The shaft of an 850 W servo motor carries, from front to rear (z from the mounting face, positive toward the encoder):

- coupling: 19 h6 from z -58 to -18, key 5 x 5 x 25 at the tip, M5 end thread
- oil seal lip on 28, between z -6 and 1.5
- bearing 30 x 62 x 16 from z 5, with a 30 x 1.5 circlip before it
- two steel balance rings, bore 32.00, at z 24 to 26 and 58 to 60, shrunk on
- rotor core, bore 32.1, between them; its tongue is 3.9 wide, reaches in to radius 13.8, and lies on the coupling key's side
- bearing 20 x 47 x 14 from z 76
- a wall with a 15 hole, z 92 to 97
- encoder hub from z 103 to 115, its bore ending at z 112.5, taper 1:10, 10 across at z 99, drawn on by an M3 screw

Loads: 490 N radial at the tip, 98 N axial, 14.2 N m. Run-out at the tip matters. 60,000 a year.

Bending is worst at the root of the 19 mm end: 490 x 40 / 672 mm³ = 29 MPa, with 11 MPa of shear from the peak torque. C45 bears that easily, so the neighbours' bores set most diameters. A 1 mm fillet eases that root.

A collar of 37 between z 21 and 24 is the highest step. The front bearing stops against one side and the first balance ring against the other. Diameters fall from there to both ends, so every part slides on over smaller steps.

The core's seat is 32.05: it holds the rings with 0.05 of shrink and leaves the core 0.05 of play for adhesive. Its keyway is 4 wide and open at the rear, where the core enters. The output keyway is 4.97 wide, so the key sits tight.

The blank is turned from both ends and the keyways are milled. All seats and the taper are then ground between the same centres, which keeps coupling, bearings and encoder on one axis. The plain mouth of a tapped hole would give a centre only a sharp edge to bear on, so each mouth has a 60° countersink, 8 across at the M5 and 5.3 at the M3, cut before the seats are turned. Below them, 9.4 and 6 mm of thread remain.

CAD program (CadQuery, mm):

```python
"""Shaft."""

import cadquery as cq

LEAD_IN = 0.5
TAP_DRILL = {2.5: 2.05, 3: 2.5, 4: 3.3, 5: 4.2, 6: 5}
PILOT_H = 6
SEAL_SEAT_DEPTH = 7.5
SEAL_Z = SEAL_SEAT_DEPTH - PILOT_H
SMALL_TAP_DEPTH = 8
FRONT_BEARING, FRONT_BEARING_Z = (30, 62, 16), 5  # 6206
REAR_BEARING, REAR_BEARING_Z = (20, 47, 14), 76  # 6204
FRONT_BEARING_END = FRONT_BEARING_Z + FRONT_BEARING[2]
BEARING_PRESS = 0.01
CIRCLIP_GROOVE_D = 28.6
CIRCLIP_GROOVE_W = 1.6
TIP_Z, END_D, END_L, END_FILLET, NECK_D = -58, 19, 40, 1, 28
KEY, KEY_L, KEYWAY_W, KEYWAY_DEPTH, END_TAP_DEPTH = 5, 25, 4.97, 3, 12
SHAFT_COLLAR_D, CORE_SEAT_D, CORE_SEAT_END, SHOULDER_D, RING_PRESS = 37, 32, 62, 25, 0.05
LABYRINTH_D, STUB_Z, STUB_D, SHAFT_END, STUB_TAPER = 14, 99, 10, 112, 1 / 10  # the encoder's taper is ground with the bearing seats
CORE_KEYWAY_W, CORE_KEYWAY_DEPTH, CORE_KEYWAY_Z = 4, 2.5, 26.3
END_CENTRE_D, STUB_CENTRE_D = 8, 5.3  # the shaft is turned and ground between these
STACK_Z = 26
BALANCE_T = 2


def tapped(body, face, size, depth, centre_d):
    """A blind tapped hole on the axis, drilled on past the thread, with a 60 degree countersink for a machine's centre at its mouth."""
    body = body.faces(face).workplane(origin=(0, 0, 0)).cskHole(size, centre_d, 60, depth)
    return body.faces(face).workplane(origin=(0, 0, 0)).hole(TAP_DRILL[size], drill_depth(size, depth))


def drill_depth(size, depth):
    return depth + round(2.5 * (size - TAP_DRILL[size]), 1)


SHAFT_STEPS = [  # diameter, from, to
    (END_D - 0.01, TIP_Z, TIP_Z + END_L),
    (NECK_D, TIP_Z + END_L, SEAL_Z),
    (FRONT_BEARING[0] + BEARING_PRESS, SEAL_Z, FRONT_BEARING_END),
    (SHAFT_COLLAR_D, FRONT_BEARING_END, STACK_Z - BALANCE_T),
    (CORE_SEAT_D + RING_PRESS, STACK_Z - BALANCE_T, CORE_SEAT_END),
    (SHOULDER_D, CORE_SEAT_END, REAR_BEARING_Z),
    (REAR_BEARING[0] + BEARING_PRESS, REAR_BEARING_Z, REAR_BEARING_Z + REAR_BEARING[2] + 1),
    (LABYRINTH_D, REAR_BEARING_Z + REAR_BEARING[2] + 1, STUB_Z),
]


def stub_radius(z):
    return (STUB_D - STUB_TAPER * (z - STUB_Z)) / 2


def shaft_profile():
    """Each step with a lead-in on the side from which parts slide onto it."""
    points = []
    for d, z0, z1 in SHAFT_STEPS:
        r = d / 2
        if z0 == SEAL_Z:
            points += [(r, z0 + 2 * LEAD_IN), (r, z1)]
        elif z0 < FRONT_BEARING_END:
            points += [(r - LEAD_IN, z0), (r, z0 + LEAD_IN), (r, z1)]
        else:
            points += [(r, z0), (r, z1 - LEAD_IN), (r - LEAD_IN, z1)]
    chamfer_z = SHAFT_END - LEAD_IN
    return points + [(STUB_D / 2, STUB_Z), (stub_radius(chamfer_z), chamfer_z), (stub_radius(SHAFT_END) - LEAD_IN, SHAFT_END)]


shaft = (
    cq.Workplane("XZ")
    .polyline([(0, TIP_Z), *shaft_profile(), (0, SHAFT_END)])
    .close()
    .revolve(360, (0, 0, 0), (0, 1, 0))
)
# the root of the output end, against the neck
shaft = (
    shaft.edges("%CIRCLE")
    .filter(lambda e: abs(e.Center().z - (TIP_Z + END_L)) < 1e-3 and e.radius() < END_D / 2)
    .fillet(END_FILLET)
)

circlip_groove = (
    cq.Workplane("XY", origin=(0, 0, FRONT_BEARING_Z))
    .circle(FRONT_BEARING[0])
    .circle(CIRCLIP_GROOVE_D / 2)
    .extrude(-CIRCLIP_GROOVE_W)
)
shaft = shaft.cut(circlip_groove)

# keyways of the output and of the rotor core
for floor, width, z0, z1 in (
    (END_D / 2 - KEYWAY_DEPTH, KEYWAY_W, TIP_Z - KEY, TIP_Z + KEY_L),
    (CORE_SEAT_D / 2 - CORE_KEYWAY_DEPTH, CORE_KEYWAY_W, CORE_KEYWAY_Z, CORE_SEAT_END + KEY),
):
    keyway = (
        cq.Workplane(cq.Plane(origin=(-floor, 0, (z0 + z1) / 2), xDir=(0, 0, 1), normal=(-1, 0, 0)))
        .slot2D(z1 - z0 + width, width)
        .extrude(KEY)
    )
    shaft = shaft.cut(keyway)

shaft = tapped(shaft, "<Z", 5, END_TAP_DEPTH, END_CENTRE_D)
shaft = tapped(shaft, ">Z", 3, SMALL_TAP_DEPTH, STUB_CENTRE_D)

result = shaft
```
